- Middle link of a drone's camera gimbal: it hangs from the yaw motor and carries the roll motor.
- Datum: the yaw axis, at the yaw rotor's lower face; backward and down are positive.
- Yaw rotor: 24 mm across, four M1.6 on a 5 mm radius, 5.5 mm hollow shaft.
- Roll motor: 20 mm across, 9 long, axis 34 down and pointing forward; its fixed back face is 18 mm behind the yaw axis, with four M1.6 on a 7 mm radius and a 5.5 mm hollow shaft.
- Four cable bundles, up to 1.5 mm thick, leave the yaw shaft; three enter the roll shaft.
- The camera, a ball of 17.5 mm radius, turns about a point 16 mm ahead and 34 down. Its yoke rolls 35° either way; on each side, 18 to 25 mm from that point, it has a round housing 27 mm across on the pitch axis.
- The aircraft's flat front is 29 mm behind. Yaw is 30° either way; a 1.2 mm cover will close the back.
- Carries 70 g. Dust; 60 a year.

Seventy grams load this link lightly; the difficulty is room and cables. Sintered PA12 lets me make it a hollow elbow in one piece.

A 24 mm disc, 1.8 mm thick, bolts under the yaw rotor. From it a column 14 to 18 mm wide runs back and down to a round housing, 23.6 mm outside and 20.8 mm inside, that shrouds the roll motor. A cable way 11.2 mm wide joins the two hollow shafts. Its lower part is open at the back, to reach the leads and the motor's screws.

The lower part's back is rounded to a radius of 23.5 mm about the yaw axis. With its cover it keeps 4.3 mm from the aircraft at every yaw angle. A flat back would swing its corners out to 27.4 mm and leave 1.6 mm.

The underside stays 20.5 mm above the roll axis, almost 5 mm clear of the ball. The yoke comes closer: at full roll its side housings pass 1.2 mm from the lower front edge, so the link can grow neither wider nor lower there.

CAD program (CadQuery, mm):

```python
"""Yaw arm."""

import cadquery as cq

CLEAR = {1.6: 1.9, 2: 2.4, 2.2: 2.6, 2.5: 2.9, 3: 3.4, 4: 4.5}  # clearance holes
CAMERA_Z = 90
YAW_Y = -62
YAW_MOTOR, TILT_MOTOR = (24, 12), (20, 9)  # diameter, height
STATOR_SCREW_R, ROTOR_SCREW_R, HOLLOW_SHAFT, FLANGE_T = 7, 5, 5.5, 1.8
ARM_BACK = 5.5
YAW_Z, ROLL_Y = 124, -53  # rotor faces
ROLL_BACK = ROLL_Y + TILT_MOTOR[1]
YAW_BACK_R = ROLL_BACK + ARM_BACK - YAW_Y  # the yaw arm's back is round about its axis, so that it keeps its distance from the front panel


def across_y(y):
    """The workplane (x, z) about the roll axis at a station of y; it extrudes backward with a negative distance."""
    return cq.Workplane("XZ", origin=(0, y, CAMERA_Z))


def make_yaw_arm():
    """Hangs from the yaw rotor and carries the roll motor; about the yaw axis, y backward and z up, with the yaw rotor's lower face at z = 124."""
    seat = ROLL_BACK - YAW_Y
    back, under, step, shell = seat + ARM_BACK, CAMERA_Z + 20.5, CAMERA_Z + 24.5, TILT_MOTOR[0] + 3.6
    flange = cq.Workplane("XY", origin=(0, 0, YAW_Z - FLANGE_T))

    beam = (
        cq.Workplane("YZ")
        .polyline([(-8, step), (-8, YAW_Z - FLANGE_T), (back, YAW_Z - FLANGE_T), (back, step)])
        .close()
        .extrude(7, both=True)
        .edges("|X and >Y and >Z")
        .fillet(5)
    )
    bracket = (
        cq.Workplane("YZ")
        .polyline([(-7.5, under), (-7.5, step), (back, step), (back, CAMERA_Z), (seat - 3, CAMERA_Z), (seat - 3, under)])
        .close()
        .extrude(9, both=True)
        .edges("|X and <Y")
        .fillet(0.8)
        .edges(cq.selectors.NearestToPointSelector((0, seat - 3, under)))
        .fillet(2)
    )
    front = ROLL_Y - YAW_Y
    arm = (
        flange.circle(YAW_MOTOR[0] / 2).extrude(FLANGE_T)
        .union(beam)
        .union(bracket)
        .union(across_y(front + 1).circle(shell / 2).extrude(front + 1 - back))
        .cut(across_y(front).circle((TILT_MOTOR[0] + 0.8) / 2).extrude(front - seat))
    )

    cable_way = (
        cq.Workplane("YZ")
        .polyline([
            (-6, under), (-6, YAW_Z - FLANGE_T), (8, YAW_Z - FLANGE_T), (12, YAW_Z - FLANGE_T - 1.5),
            (back - 4, YAW_Z - FLANGE_T - 1.5), (back - 1.5, YAW_Z - 6), (back - 1.5, under),
        ])
        .close()
        .extrude(5.6, both=True)
    )
    passage = (
        cq.Workplane("XY")
        .box(11.2, ARM_BACK - FLANGE_T, step - 1 - CAMERA_Z, centered=(True, False, False))
        .translate((0, seat + FLANGE_T, CAMERA_Z))
    )
    arm = (
        arm.cut(cable_way)
        .cut(passage)
        .cut(across_y(seat + FLANGE_T).circle((shell - 3) / 2).extrude(FLANGE_T - ARM_BACK))
        .cut(flange.circle((HOLLOW_SHAFT + 0.6) / 2).extrude(FLANGE_T))
        .cut(flange.polarArray(ROTOR_SCREW_R, 45, 360, 4).circle(CLEAR[1.6] / 2).extrude(FLANGE_T))
        .cut(across_y(seat).center(0, 2.5).slot2D(14, HOLLOW_SHAFT + 0.6, 90).extrude(-FLANGE_T))
        .cut(across_y(seat).polarArray(STATOR_SCREW_R, 45, 360, 4).circle(CLEAR[1.6] / 2).extrude(-FLANGE_T))
    )

    # seat of the cover
    cover = (
        cq.Workplane("XY", origin=(0, 0, CAMERA_Z - shell))
        .circle(2 * YAW_BACK_R)
        .circle(YAW_BACK_R)
        .extrude(step - CAMERA_Z + shell)
    )
    return arm.cut(cover)


result = make_yaw_arm()
```
